The head of a desk robot houses its distance sensor and gives it a face. Measure from the middle of the neck block's top, on the torso's middle plane. Two screws come up through that block at ±3.4 mm, 1.8 mm behind the datum, and reach 4.4 mm into the head. The sensor's board is 10.6 x 17.4 x 1.2 mm. An optical block 3.8 mm deep stands on its front, with two 2.6 mm lenses 7.8 mm apart, one above the other. A four-way plug, 10.2 x 2.5 mm with a rib 1.6 mm wide and 1.2 mm high on its back, comes up through the neck 2 mm in front of the datum. A helmet closes the back 10.5 mm behind the datum; its cheeks are 15 mm apart at the narrowest. Its two clips stand from 5.8 to 17.9 mm up; their 0.6 mm barbs are 7 mm high, centred 14.4 mm up, and catch 2 mm behind the datum. The clips end 0.4 mm in front of it. We build 50 robots a year, for indoor use.

The sensor must go in without screws and look out freely, so the head is a box open at the back. The room inside is 11 mm wide and 18.2 mm high, 0.4 and 0.8 mm more than the sensor's board. The sensor's front stops 0.1 mm short of the face, and the helmet's clips end 0.3 mm behind its board, so it cannot come out forward or back. The neck's channel lies under the whole board and is as wide as the room, so the board finds no hold below. Without a sill the sensor can sink 6.9 mm, until its optical block meets the neck block, and its lenses then lose their holes. So a sill crosses the room, joined to the face and both side walls, from 3.7 to 5.8 mm in front of the datum and from 4.8 to 6.7 mm up. The optical block, whose underside is 6.9 mm up, sinks only 0.2 mm before it rests on the sill, and the plug passes behind. The lenses' holes are 4.1 mm wide because the sensor has play. The plug, pushed in from below, can lift the sensor 0.7 mm to the room's roof, and there is 0.2 mm on each side of the board. Together that can put a lens 0.73 mm off its hole's middle; 2.9 mm holes leave 0.15 mm round the lenses, 4.1 mm holes 0.75 mm.

Two 4.1 mm holes with broken edges face the lenses. Slots through the 1.8 mm side walls catch the clips' barbs. The head is 14.6 mm wide and fits between the helmet's cheeks.

The neck has a channel for the plug, open at the front, with a groove behind that clears the plug's rib. Behind the channel the neck is thick and holds two 1.6 mm screw pilots, 5.6 mm deep.

It is filament printed in PLA on its back, in 0.15 mm layers. The face and the sill need support, which comes out through the open back.

The model, in FreeCAD:

```python
"""Head. Face, crown and neck in one; the sensor goes in from behind."""

import FreeCAD as App
import Part
from FreeCAD import Vector

PLAY = 0.2  # round a clip's barb in its slot, half of it behind
GIVE = 0.3  # on each side of the plug's rib
LEAD_IN = 0.5
EDGE = 0.4  # broken edges
PILOT = 1.6
HEAD_HALF = 7.3
HEAD_BACK = -10.5
NECK_FRONT = 4.5
FACE_Y = 7.6
CHIN, BROW, CROWN, CROWN_Y = 4.8, 24.2, 28.3, 2.5
HEAD_WALL, BROW_PANEL = 1.8, (12, 4.6, 0.5)
EYE_D, EYE_PITCH, EYE_MID = 4.1, 7.8, 14.4
NECK_HOLE_H, ROOM_LOW = 2.5, 5.6
SILL_BACK, SILL_TOP = 3.7, 6.7  # carries the sensor's optical block; the plug passes behind
NECK_SCREWS = [(-3.4, -1.8), (3.4, -1.8)]  # up through the neck block
CLIP_H = 7
CLIP_Y = -2
CLIP_END = 0.4
SENSOR_Y = 0.7
PLUG_KEY = (1.6, 1.2)  # width and height of the rib on the back of its plug
PITCH = 2.54


def block(xs, ys, zs):
    """A box between two x, two y and two z."""
    return Part.makeBox(xs[1] - xs[0], ys[1] - ys[0], zs[1] - zs[0], Vector(xs[0], ys[0], zs[0]))


def both(half):
    return (-half, half)


def holes(points, d, axis, depth=100):
    """Holes along axis, to that depth on either side of their points."""
    return [Part.makeCylinder(d / 2, 2 * depth, point - axis * depth, axis) for point in points]


def flare(y, xs, zs, edge=LEAD_IN):
    """Lead-in of a rectangular opening in an upright face at y, narrowing forward."""
    wires = []
    for depth, grow in ((0, edge), (edge, 0)):
        x0, x1 = xs[0] - grow, xs[1] + grow
        z0, z1 = zs[0] - grow, zs[1] + grow
        corners = [Vector(x, y + depth, z) for x, z in ((x0, z0), (x1, z0), (x1, z1), (x0, z1))]
        wires.append(Part.makePolygon(corners + corners[:1]))
    return Part.makeLoft(wires, True, True)


def countersinks(points, d, axis, edge=LEAD_IN):
    """Broken mouths of holes, whose axis points into the piece."""
    return [Part.makeCone(d / 2 + edge, d / 2, edge, point, axis) for point in points]


ROOM_HALF = HEAD_HALF - HEAD_WALL
SOCKET_Y = SENSOR_Y + PITCH / 2
PLUG_WAY = [SOCKET_Y + y for y in both(PITCH / 2 + EDGE)]
KEY_WAY = (both(PLUG_KEY[0] / 2 + GIVE), (PLUG_WAY[0] - PLUG_KEY[1], SOCKET_Y))
EYES = [Vector(0, FACE_Y, EYE_MID + end * EYE_PITCH / 2) for end in (1, -1)]

profile = [(HEAD_BACK, 0), (NECK_FRONT, 0), (NECK_FRONT, CHIN - (FACE_Y - NECK_FRONT) / 10), (FACE_Y, CHIN), (FACE_Y, BROW), (CROWN_Y, CROWN), (HEAD_BACK, CROWN)]
points = [Vector(-HEAD_HALF, y, z) for y, z in profile]
head = Part.Face(Part.makePolygon(points + points[:1])).extrude(Vector(2 * HEAD_HALF, 0, 0))

side_edges = [e for e in head.Edges if abs(e.CenterOfMass.x) > ROOM_HALF and e.CenterOfMass.y > CROWN_Y and e.CenterOfMass.z > CHIN]
head = head.makeChamfer(2 * EDGE, side_edges)
back_edges = [e for e in head.Edges if abs(e.CenterOfMass.x) > ROOM_HALF and e.CenterOfMass.y < HEAD_BACK + 0.01]
head = head.makeChamfer(LEAD_IN, back_edges)

brow = App.Placement(
    Vector(0, (FACE_Y + CROWN_Y) / 2, (BROW + CROWN) / 2),
    App.Rotation(Vector(0, 0, 1), Vector(0, CROWN - BROW, FACE_Y - CROWN_Y)),
)
panel = Part.makeBox(*BROW_PANEL, Vector(-BROW_PANEL[0] / 2, -BROW_PANEL[1] / 2, -BROW_PANEL[2]))
head = head.cut(panel.transformed(brow.toMatrix()))

head = head.cut(block(both(ROOM_HALF), (HEAD_BACK, FACE_Y - HEAD_WALL), (ROOM_LOW, BROW - EDGE)))
head = head.cut(block(both(ROOM_HALF), (PLUG_WAY[0], FACE_Y - HEAD_WALL), (0, ROOM_LOW)))
head = head.cut(block(*KEY_WAY, (0, ROOM_LOW)))
head = head.fuse(block(both(ROOM_HALF), (SILL_BACK, FACE_Y - HEAD_WALL), (CHIN, SILL_TOP))).removeSplitter()  # sill
head = head.cut(flare(HEAD_BACK, both(ROOM_HALF), (ROOM_LOW, BROW - EDGE), EDGE))
head = head.cut(block(both(HEAD_HALF), (CLIP_Y - PLAY / 2, CLIP_END + PLAY), [EYE_MID + z for z in both(CLIP_H / 2 + PLAY)]))  # catches

backward = Vector(0, -1, 0)
cutters = holes(EYES, EYE_D, backward, HEAD_WALL)
cutters += countersinks(EYES, EYE_D, backward, EDGE)
cutters += holes([Vector(0, 0, NECK_HOLE_H)], PILOT, backward)
cutters += holes([Vector(x, y, 0) for x, y in NECK_SCREWS], PILOT, Vector(0, 0, 1), ROOM_LOW)
for cutter in cutters:
    head = head.cut(cutter)

result = head.removeSplitter()
Part.show(result)
```
